Flanged track wheel for a 35 t rail cart, used at both driven and idle positions. Axial positions are from the wheel's mid-plane, positive toward the outside of the track.

- Rail: flat head 70 mm wide, from −30 to +40. On its inner side is a groove 50 mm wide and 35 deep. About 5 mm of side play per wheel.
- Running diameter 400 mm, which sets the cart's speed.
- Axle: seat of 100.08 mm diameter, with a key 28 mm wide that stands 6 proud. The shoulder on the inner side has a 1.6 mm fillet.
- The frame leaves 140 mm of axial room.
- Loads: 135 kN down, 13.5 kN sideways on the flange, up to 4,000 N m.
- Must resist wear by mill scale on the rail.
- 240 a year.

On a 70 mm rail head, 135 kN gives a line contact of about 600 MPa, so the tread needs hard, tough steel. I choose 42CrMo4, hardened to 37 HRC.

The flange starts 35 mm inboard, which leaves 5 mm of play, and stands 25 high, 10 clear of the groove's floor. The tread is 100 mm wide, so the rail stays under it at either end of the play. The wheel is 130 mm wide, 5 clear of the frame each side.

Between a 170 mm hub and a 32 mm rim, a 36 mm web carries the load. Sand casting forms the hollows on both sides, with draft and 12 mm corner radii. Tread and bore are then machined. The 100 mm bore is a press fit with a broached keyway, and its 2 mm chamfers clear the axle's fillet. Six 9 mm holes in the web hold the wheel on the mill.

CAD program (build123d, mm):

```python
"""Wheel."""

from math import cos, radians, sin
from build123d import *

WHEEL_D, FLANGE_H = 400, 25
WHEEL_W, TREAD_W, FLANGE_TIP, ROOT_R, TIP_R = 130, 100, 25, 5, 6  # for P43 rails, head 70, at an inner gauge of 2040
HUB_D, RIM_ID, WHEEL_WEB, POCKET_DRAFT, POCKET_R = 170, 336, 36, 6, 12
BORE = 100
WHEEL_CHAMFER = 2
WHEEL_KEY = (28, 16, 110, 10)  # DIN 6885 A: width, height, length, depth in the shaft
KEY_GAP = 0.4
SIDES = (-1, 1)


def corners(sketch, *points):
    return [sketch.vertices().sort_by_distance((*p, 0))[0] for p in points]


def on_circle(pcd, count, start=0):
    return [(pcd / 2 * cos(radians(start + 360 * k / count)), pcd / 2 * sin(radians(start + 360 * k / count))) for k in range(count)]


def tread_line():
    """From the back of the flange, over its tip, along the tread to the outer face."""
    r, side = WHEEL_D / 2, WHEEL_W / 2
    return [(r + FLANGE_H, -side), (r + FLANGE_H, FLANGE_TIP - side), (r, side - TREAD_W), (r, side)]


def wheel_pocket(side):
    """The section of the cast hollow between hub and rim, on one side of the web."""
    floor = [(HUB_D / 2 + POCKET_DRAFT, side * WHEEL_WEB / 2), (RIM_ID / 2 - POCKET_DRAFT, side * WHEEL_WEB / 2)]
    with BuildSketch() as pocket:
        Polygon(*floor, (RIM_ID / 2, side * WHEEL_W / 2), (RIM_ID / 2, side * WHEEL_W), (HUB_D / 2, side * WHEEL_W), (HUB_D / 2, side * WHEEL_W / 2), align=None)
        fillet(corners(pocket, *floor), POCKET_R)
    return pocket.sketch


WEB_HOLES, WEB_HOLE = on_circle((HUB_D + RIM_ID) / 2, 6, 30), 9

back, tip, root, face = tread_line()
bore = [(BORE / 2, s * WHEEL_W / 2) for s in (1, -1)]
width, height, _, depth = WHEEL_KEY
with BuildPart() as wheel:
    with BuildSketch(Plane.XZ) as section:
        Polygon(back, tip, root, face, *bore, align=None)
        fillet(corners(section, root), ROOT_R)
        fillet(corners(section, tip), TIP_R)
        chamfer(corners(section, back, face, *bore), WHEEL_CHAMFER)
        for side in SIDES:
            add(wheel_pocket(side), mode=Mode.SUBTRACT)
    revolve(axis=Axis.Z)
    Box(BORE / 2 + height - depth + KEY_GAP, width, WHEEL_W, align=(Align.MIN, Align.CENTER, Align.CENTER), mode=Mode.SUBTRACT)
    with Locations(*WEB_HOLES):
        Hole(WEB_HOLE / 2)  # for the screws that hold it on the mill

result = wheel.part
```
